Thirty-two of these go into each robot, 640 a year, so simplicity pays. Four of them stiffen one rocker of a straight-line guide, which swings 83° in all at 330 Hz.

The rocker has two parallel flexing films, 0.025 mm thick and 1.84 mm wide, each faced on both sides with this part. A solid block, 0.3 mm thick and 2.0 mm wide, is glued between the two faced films.

Measure outward from a film's pivot axis. The film must be free as far as 0.20 mm and ends at 0.47 mm. The block occupies 0.25 to 0.55 mm. Nothing should reach past 0.55 mm, since the tip moves fastest. Side load is about 0.06 N along the axis, and the layers are bonded with 0.012 mm of adhesive.

Inertia and part count both argue for the smallest plain shape that clamps the film firmly. That is a rectangle of 0.35 × 2.0 mm.

It starts at 0.20 mm, where the film's free length ends, and stops at 0.55 mm, flush with the block. The block is therefore covered along its whole 0.30 mm, with 0.05 mm of cheek ahead of it. Glue squeezed from the block has that much room before it reaches the flexure.

The sheet is 0.09 mm carbon fibre laminate. A film faced on both sides becomes 0.229 mm thick, far stiffer than the 0.025 mm film alone, so the rocker turns as one body.

Laser cutting suits a piece this small, because the cheeks can stay joined in a card until they are bonded. They overlap the film by 0.08 mm at the sides and the tip, and the cut that frees them doesn't nick it.

CAD program (FreeCAD, mm):

```python
"""Guide cheek, drawn flat: x = 0 is its inner end, 0.20 mm outward from the film's pivot axis, and y runs along that axis."""

import FreeCAD as App
import Part
from FreeCAD import Vector

SKIN_T = 0.09

length = 0.35
width = 2.0  # along the flexures
thickness = SKIN_T

result = Part.makeBox(length, width, thickness, Vector(0, -width / 2, -thickness / 2))
Part.show(result)
```
